- Closes the top of an instrument tower and gives the top of its front bezel something to hold on to.
- Datum: the front upper corner line; y rearward.
- Frame: two upright plates, 12.7 mm thick at x ±87.15, reach the roof's underside from y 129.4 to 259.4.
- Rear panel: outer face at y 260.9.
- Side covers: inner faces 187 mm apart.
- Bezel: a 6 mm plastic plate that leans 6° back from vertical. Its rear face runs down from the corner line, and M3 screws come through it at x ±45, 49 mm down.
- The bezel's sides sit in grooves in the side covers, which hold it front to back but leave it 1.6 mm free along its slope. Its weight and the tablet's, about 7 N together, hang on the two M3 screws.
- Load: light finger pressure on the bezel; wiping with ethanol.
- Quantity: 300 a year.

One sheet with one bend does both jobs. The top runs back 261 mm to the rear panel, and a 60 mm apron turns down through 84° to match the bezel's lean.

It is 1.52 mm 5052-H32, laser cut, bent to a 2 mm inside radius and painted. The apron carries the bezel and the tablet at the end of the 129 mm that overhang the frame. Alone, that overhang would be springy: 7 N bend it 1.3 mm. The side covers keep the bezel from tilting, so it sags less than that, and the stress in the sheet is only about 13 MPa.

The apron can't hold a thread in 1.5 mm, so two 4.2 mm holes take M3 clinch nuts. They lie 49 mm below the corner, far from the bend, with 8.8 mm of sheet left to the edge. Four M3 screws fix the top to the frame. The width of 186.4 mm leaves 0.3 mm to each cover.

The model, in FreeCAD:

```python
"""Roof."""

import math
import FreeCAD as App
import Part
from FreeCAD import Vector

SHEET, PLATE = 1.52, 12.7
CLEARANCE = {3: 3.4, 4: 4.5, 5: 5.5, 6: 6.6}
SIDES = (-1, 1)
INSIDE = 187
HEIGHT = 676
BACK_Y = 205
CHIN_Y = -90
CHIN_Z = 409
LEAN = 6
BROW_Y = CHIN_Y + (HEIGHT - CHIN_Z) * math.tan(math.radians(LEAN))
BEZEL_T = 6
CHEEK_X = (INSIDE - PLATE) / 2
BEZEL = App.Placement(Vector(0, CHIN_Y, CHIN_Z), App.Rotation(Vector(1, 0, 0), 90 - LEAN))
ROOF_Y, APRON_L, ROOF_R = BROW_Y + BEZEL_T / math.cos(math.radians(LEAN)), 60, 2
ROOF = Vector(0, ROOF_Y, HEIGHT)
ROOF_SCREWS = [Vector(s * CHEEK_X, y, HEIGHT) for s in SIDES for y in (85, 192)]
CLINCH_NUTS = [BEZEL.multVec(Vector(s * 45, 220, -BEZEL_T - SHEET)) for s in SIDES]

lean = math.radians(LEAN)
down = Vector(0, -math.sin(lean), -math.cos(lean))
back = Vector(0, math.cos(lean), -math.sin(lean)) * SHEET
slope = math.tan(math.radians(45 - LEAN / 2))
knee = back + down * (SHEET * slope)


def bend(corner, r):
    """Arc that rounds a corner between the apron and the top."""
    reach = r * slope
    centre = corner + Vector(0, reach, -r)
    middle = centre + (corner - centre).normalize() * r
    return Part.Arc(corner + down * reach, middle, corner + Vector(0, reach, 0))


outer = bend(Vector(0, 0, 0), ROOF_R + SHEET)
inner = bend(knee, ROOF_R)
top = Part.makePolygon([
    outer.EndPoint,
    Vector(0, BACK_Y - ROOF_Y, 0),
    Vector(0, BACK_Y - ROOF_Y, -SHEET),
    inner.EndPoint,
])
apron = Part.makePolygon([
    inner.StartPoint,
    down * APRON_L + back,
    down * APRON_L,
    outer.StartPoint,
])
side = Part.Face(Part.Wire([outer.toShape()] + top.Edges + [inner.toShape()] + apron.Edges))

half_width = INSIDE / 2 - 0.3
side.translate(Vector(-half_width, 0, 0))
roof = side.extrude(Vector(2 * half_width, 0, 0))

holes = [
    Part.makeCylinder(CLEARANCE[3] / 2, 3 * SHEET, p - ROOF - Vector(0, 0, 2 * SHEET))
    for p in ROOF_SCREWS
]
holes += [
    Part.makeCylinder(4.2 / 2, 3 * SHEET, p - ROOF - back * 2, back)
    for p in CLINCH_NUTS
]

result = roof.cut(holes)
Part.show(result)
```
